- Front half of the frame inside a robot head. Datum: the head's underside, on its midline, 38.5 behind the skin's front edge there; x sideways, y back, z up.
- Skin, half width/front: 42/52 at z 15, 54/50 at 45, 52/51 at 75, 33/37 at 102; top 114.5. Panels reach 2.4 under it, and about 5 or more at their screws, where they have 7.4 mm bosses. The crown panel, screwed from above, is fixed; those screwed from the front and the sides move 0.9 inward.
- Panel screws, M2: from the front (x,z) (±10,58), (±24.5,90), (±14.5,38), (±24.5,15); from above (x,y) (±17,−20); from each side (y,z) (−30,79), (−34,27.5).
- M2 fixings (x,y,z): servo (±20.5,−18.5,12.5) and (±20.5,−18.5,18.5); camera carrier (±6.5,−28,49); circuit board (±24,−12,66.5) and (±24,−12,92.5).
- Cameras look out at (±25,50); with their lamps they are 16 wide and 16.7 high, from z 41 to 57.7. Microphone sleeves, 8.6 across, at (y,z) (−5.5,46).
- 19 mm touch boards face (±16.5,−50,75), (±12,−52,23), (±50,−16.5,70), (±46,−17,26). They are 1 mm thick and carry 5 mm foam rings that hold the panels out.
- Rear half meets at y 4: 2.6 mm holes at (±29,13.5), (±37,86); 4.2 mm peg holes at (0,103), (−44,58).
- 32 N push on top. Ten yearly.

Fixings and pockets face forward, back, up and to both sides, so no single print or milling direction suits them all. PA12 powder needs no supports, and ten a year pays for no mould.

The frame is a 1.8 mm shell with its outside 4.6 mm under the skin. That leaves 1.3 mm when a panel is pressed fully in, except at its screws, where its bosses land on the frame's posts. Every M2 screw gets a heat-set insert in a 3 mm hole, mostly in posts 7 to 11.2 mm across, because threads in nylon would wear with service.

Touch boards lie in 19.6 mm pockets with a 10 mm hole behind for the lead. The microphone seats are 8.2 mm, so they grip the rubber sleeves. Windows of 18 × 19 mm let the cameras through. Two pegs of 3.6 mm line up the rear half. Four small slots open below the eyes.

Thick rails carry the servo. The push on top pulls about 170 N on one insert there (32 N × 105 mm, screws 9 and 3 mm from the lug's edge); that is to be tested.

CAD program (FreeCAD, mm):

```python
"""Front frame."""

import math
import FreeCAD as App
import Part
from FreeCAD import Vector

RIGHT, LEFT = Vector(1, 0, 0), Vector(-1, 0, 0)
BACK, FORE = Vector(0, 1, 0), Vector(0, -1, 0)
UP, DOWN = Vector(0, 0, 1), Vector(0, 0, -1)
BOTH = (-1, 1)
NECK_Y, NECK_Z = -8, 166
HEAD_Z = 175  # underside of the head, which is z = 0 in this program; this and NECK_Z are heights above the whole robot's base
SERVO_W = 21
LUG_X = 20.5
LUG_Z = (21.5, 27.5)
HEAD_H, CROWN_Y = 114.5, -6
FLANK = [(27, 0), (33.5, 5), (42, 15), (50, 30), (53.5, 45), (54, 60), (51.5, 75), (45, 90), (33, 102)]
FACE = [(-38.5, 0), (-44.5, 5), (-51.5, 13), (-54, 23), (-53, 33), (-50, 43), (-49.5, 53), (-50.5, 65), (-50.5, 77), (-46.5, 89), (-36.5, 102)]
NAPE = [(13, 0), (21.5, 5), (34.5, 15), (45.5, 30), (51, 45), (52, 60), (49.5, 75), (41.5, 90), (28.5, 102)]
FULLNESS = [(0, 2.1, 2.3), (15, 2.1, 2.35), (50, 2.3, 2.35), (85, 2.6, 2.35), (HEAD_H, 2.3, 2)]
PANEL_WALL, LAYER = 2.4, 0.2
FRAME_OUT, FRAME_IN = 4.6, 6.4  # the inner frame's faces, under the skin
MIDDLE = Vector(0, -3, 51)  # the touch boards' places on the skin are found along lines from here
NAPE_END = 20
PANEL_BOSS_D = 7.4
FLOATING = ("forehead", "face", "right side", "left side")
PANEL_STROKE = 0.9
PANEL_SCREWS = {
    "forehead": (BACK, [(s * x, 0, z) for s in BOTH for x, z in ((10, 58), (24.5, 90))]),
    "face": (BACK, [(s * x, 0, z) for s in BOTH for x, z in ((14.5, 38), (24.5, 15))]),
    "crown": (DOWN, [(s * 17, y, 60) for s in BOTH for y in (-20, 16)]),
    "upper rear": (FORE, [(s * x, 0, z) for s in BOTH for x, z in ((30, 55), (23, 83))]),
    "lower rear": (FORE, [(s * x, 0, z) for s in BOTH for x, z in ((29.5, 34), (23, 19.5))]),
    "right side": (RIGHT, [(0, y, z) for y, z in ((-30, 79), (-34, 27.5), (26.5, 73), (19, 27))]),
    "left side": (LEFT, [(0, y, z) for y, z in ((-30, 79), (-34, 27.5), (26.5, 73), (19, 27))]),
}
FRAME_RIM_Z, FRAME_SPLIT = 4.5, 4
INSERT_D = 3
INSERT_HOLE = 5
POST_D = 7
FRAME_SCREWS, FRAME_LUG = [(s * x, z) for s in BOTH for x, z in ((29, 13.5), (37, 86))], 4
FRAME_PEGS = [(0, 103), (-44, 58)]
FRAME_PEG = (3.6, 3.5)
BOSS_PLAY = 1  # round the panels' bosses
CHEEK_SLOT, CHEEK_SLOT_Z = (27.5, 30.5), [(24, 28.5), (30.5, 35)]  # openings that show dark in the seams under the eyes
NECK_WAY = 36
TOUCH_D = 19
TOUCH_WAY = 10
TOUCH_SPOTS = [((s * x, y, z), deep) for x, y, z, deep in ((16.5, -50, 75, 8.6), (12, -52, 23, 9.2), (50, -16.5, 70, 8.6), (46, -17, 26, 8.6), (50, 19, 43, 8.6)) for s in BOTH]
HUB_SCREWS = (48, 26)
HUB_Y = -12
HUB_MID_Z = 79.5
MIC = (-5.5, 46)
MIC_X = (44.5, 60)
SLEEVE_D = 8.6
SLEEVE_SEAT = 8.2
EYE_X = 25
WINDOW, WINDOW_Z = (18, 19), 49
CAMERA_BOARD = (22, 25, 1.2)
CARRIER_Y = -26.8
CARRIER_SCREW_X = 6.5


def rod(spot, way, d, start, end):
    """A round from start to end, measured from spot along way."""
    return Part.makeCylinder(d / 2, end - start, Vector(spot) + way * start, way)


def brick(x0, x1, y0, y1, z0, z1):
    return Part.makeBox(x1 - x0, y1 - y0, z1 - z0, Vector(x0, y0, z0))


HUB_HOLES = [(a * HUB_SCREWS[0] / 2, b * HUB_SCREWS[1] / 2) for a in BOTH for b in BOTH]


def count_below(values, z):
    """How many of the rising values are at or under z."""
    return sum(value <= z for value in values)


def between(rows, z, k):
    """Column k of rows at height z."""
    i = min(max(count_below([row[0] for row in rows], z), 1), len(rows) - 1)
    a, b = rows[i - 1], rows[i]
    return a[k] + (b[k] - a[k]) * (z - a[0]) / (b[0] - a[0])


def spline(points, start, end):
    """A cubic curve through points, with even curvature and the given end derivatives, its parameter running with the chords."""
    steps = [(b - a).Length for a, b in zip(points, points[1:])]
    slopes = [(b - a) * (1 / h) for a, b, h in zip(points, points[1:], steps)]
    speeds = [start, *slopes[1:], end]
    for _ in range(60):
        for i in range(1, len(points) - 1):
            a, b = steps[i - 1], steps[i]
            pull = (slopes[i - 1] * b + slopes[i] * a) * 3
            speeds[i] = (pull - speeds[i - 1] * b - speeds[i + 1] * a) * (0.5 / (a + b))
    poles, knots = [points[0]], [0.0]
    for i, h in enumerate(steps):
        poles += [points[i] + speeds[i] * (h / 3), points[i + 1] - speeds[i + 1] * (h / 3)]
        knots.append(knots[-1] + h)
    poles.append(points[-1])
    curve = Part.BSplineCurve()
    curve.buildFromPolesMultsKnots(poles, [4] + [2] * (len(points) - 2) + [4], knots, False, 3)
    return curve.toShape()


def outlines(depth):
    """Flank, face and nape as fine (z, offset) rows, depth under the skin."""
    found = []
    for rows, apex in ((FLANK, 0), (FACE, CROWN_Y), (NAPE, CROWN_Y)):
        side = math.copysign(1, rows[0][0])
        points = [Vector(x, z, 0) for x, z in (*rows, (apex, HEAD_H))]
        curve = spline(points, (points[1] - points[0]).normalize(), Vector(-side, 0, 0))
        length, line = curve.Length, []
        for k in range(201):
            u = curve.getParameterByLength(length * (k / 200))
            p, t = curve.valueAt(u), curve.tangentAt(u)
            line.append((p.y + side * depth * t.x, p.x - side * depth * t.y))
        found.append(line)
    return found


OUTLINES = {depth: outlines(depth) for depth in (0, FRAME_OUT, FRAME_IN)}


def head_section(z, depth):
    """Half width, middle and half depth of the level section at z."""
    half, face, nape = (between(rows, z, 1) for rows in OUTLINES[depth])
    return half, (face + nape) / 2, (nape - face) / 2


def fullness(z, u, v):
    n = between(FULLNESS, z, 2 if v > 0 else 1)
    return (abs(u) ** n + abs(v) ** n) ** (1 / n)


def level(p):
    """Under 1 inside the skin, over 1 outside."""
    if p.z >= HEAD_H:
        return 2
    half, middle, deep = head_section(p.z, 0)
    return fullness(p.z, p.x / half, (p.y - middle) / deep)


def on_skin(inside, way):
    """Where a line from inside the head comes out, and the skin's normal there."""
    near, far = 0, HEAD_H
    for _ in range(24):
        step = (near + far) / 2
        near, far = (step, far) if level(inside + way * step) < 1 else (near, step)
    p = inside + way * near
    return p, Vector(*[level(p + a * 0.2) - level(p - a * 0.2) for a in (RIGHT, BACK, UP)]).normalize()


def head_body(depth, bottom):
    """The head's form, depth under the skin, lofted through level sections from bottom up."""
    flank = [z for z, _ in OUTLINES[depth][0]]
    first, rings, count = count_below(flank, bottom), [], 28
    for z in [bottom, *[flank[round(first + (196 - first) * k / 19)] for k in range(1, 20)]]:
        half, middle, deep = head_section(z, depth)
        ways = [(math.sin(a), math.cos(a)) for a in (2 * math.pi * k / count for k in range(count))]
        points = [Vector(half * u / fullness(z, u, v), middle + deep * v / fullness(z, u, v), z) for u, v in ways]
        ring = Part.BSplineCurve()
        ring.interpolate(Points=points, PeriodicFlag=True, Parameters=[float(k) for k in range(count + 1)])
        rings.append(Part.Wire([ring.toShape()]))
    return Part.makeLoft(rings, True, False, False, 8)


def panel_seats():
    """Each panel screw: its panel, the way it goes in, and where the panel's boss stands on the frame, in whole layers."""
    seats = []
    for name, (way, spots) in PANEL_SCREWS.items():
        for spot in spots:
            p, normal = on_skin(Vector(spot), -way)
            lean = math.acos(-normal.dot(way))
            deep = max(5, (PANEL_WALL + 0.6) / math.cos(lean) + PANEL_BOSS_D / 2 * math.tan(lean))
            along = p.dot(way)
            seats.append((name, way, p + way * (LAYER * round((along + deep) / LAYER) - along)))
    return seats


def post_seats():
    """Where each panel screw meets the frame, and the way it goes in: a floating panel's boss stands its stroke above the post."""
    return [(seat + way * (PANEL_STROKE if name in FLOATING else 0), way) for name, way, seat in panel_seats()]


def touch_seats():
    """Each touch board's seat in the frame, and the way it looks."""
    found = [(*on_skin(MIDDLE, (Vector(spot) - MIDDLE).normalize()), deep) for spot, deep in TOUCH_SPOTS]
    return [(p - normal * deep, normal) for p, normal, deep in found]


SERVO_FRONT = NECK_Y - SERVO_W / 2
LUG_SPOTS = [(s * LUG_X, SERVO_FRONT, NECK_Z - HEAD_Z + z) for s in BOTH for z in LUG_Z]
CARRIER_SPOTS = [(s * CARRIER_SCREW_X, CARRIER_Y - CAMERA_BOARD[2], WINDOW_Z) for s in BOTH]
HUB_SPOTS = [(x, HUB_Y, HUB_MID_Z + z) for x, z in HUB_HOLES]
SPLIT_SPOTS = [(x, FRAME_SPLIT, z) for x, z in FRAME_SCREWS]


def insert_seats():
    """Every heat-set insert's mouth, and the way it is pressed in."""
    return [*post_seats(), *[(Vector(p), FORE) for p in (*LUG_SPOTS, *CARRIER_SPOTS, *SPLIT_SPOTS, *HUB_SPOTS)]]


def camera_window(side):
    x, (w, h) = side * EYE_X, WINDOW
    window = brick(x - w / 2, x + w / 2, CARRIER_Y - 25, CARRIER_Y, WINDOW_Z - h / 2, WINDOW_Z + h / 2)
    return window.makeFillet(4, [e for e in window.Edges if e.BoundBox.YLength > 1])


def frame():
    seats, touch = post_seats(), touch_seats()
    low, high = LUG_SPOTS[0][2] - 3.5, LUG_SPOTS[1][2] + 3
    room = head_body(FRAME_IN, FRAME_RIM_Z - 1).cut([
        *[rod(seat, way, PANEL_BOSS_D + BOSS_PLAY + 2.8, -25, INSERT_HOLE + 1) for seat, way in seats],
        *[rod(seat, normal, TOUCH_D + 3.6, -1.6, 15) for seat, normal in touch]])
    room = room.cut([
        *[brick(s * (LUG_X + 6.5) - 10, s * (LUG_X + 6.5) + 10, -50, SERVO_FRONT, low, high) for s in BOTH],  # rails for the servo's lugs
        brick(-CARRIER_SCREW_X - 4, CARRIER_SCREW_X + 4, -55, CARRIER_SPOTS[0][1], WINDOW_Z - 5, WINDOW_Z + 5),  # pad for the camera carrier
        *[rod(p, FORE, POST_D, 0, 40) for p in HUB_SPOTS],
        *[rod(p, BACK, POST_D + 2, -INSERT_HOLE - 1, FRAME_LUG) for p in SPLIT_SPOTS],
        *[rod((x, FRAME_SPLIT, z), BACK, POST_D + 2, -INSERT_HOLE - 1, INSERT_HOLE + 1) for x, z in FRAME_PEGS],
        *[rod((s * MIC_X[0], *MIC), RIGHT * s, SLEEVE_D + 3.6, -1.6, 15) for s in BOTH]])
    outside = head_body(FRAME_OUT, FRAME_RIM_Z).cut(room)
    outside = outside.cut([
        *[rod(seat, way, PANEL_BOSS_D + BOSS_PLAY, -25, 0) for seat, way in seats],
        *[rod(seat, normal, TOUCH_D + 0.6, 0, 15) for seat, normal in touch],
        *[rod((s * MIC_X[0], *MIC), RIGHT * s, SLEEVE_SEAT, 0, 15) for s in BOTH],
        *[camera_window(s) for s in BOTH],
        *[brick(*sorted(s * x for x in CHEEK_SLOT), -55, CARRIER_Y - 8, *span) for s in BOTH for span in CHEEK_SLOT_Z],
        brick(-NECK_WAY / 2, NECK_WAY / 2, SERVO_FRONT - 0.5, NAPE_END + 2, 0, low + 4)])
    outside = outside.fuse([rod(seat, way, POST_D, 0, INSERT_HOLE + 0.5) for seat, way in seats])
    return outside.cut([
        *[rod(seat, way, INSERT_D, -1, INSERT_HOLE) for seat, way in insert_seats()],
        *[rod(seat, normal, TOUCH_WAY, -4, 1) for seat, normal in touch]])


half = frame().common(brick(-HEAD_H, HEAD_H, -HEAD_H, FRAME_SPLIT, 0, HEAD_H))

r, long = FRAME_PEG[0] / 2, FRAME_PEG[1]
pegs = []
for x, z in FRAME_PEGS:
    pegs.append(rod((x, FRAME_SPLIT, z), BACK, 2 * r, 0, long - 0.6))
    pegs.append(Part.makeCone(r, r - 0.6, 0.6, Vector(x, FRAME_SPLIT + long - 0.6, z), BACK))

result = half.fuse(pegs).removeSplitter()
Part.show(result)
```
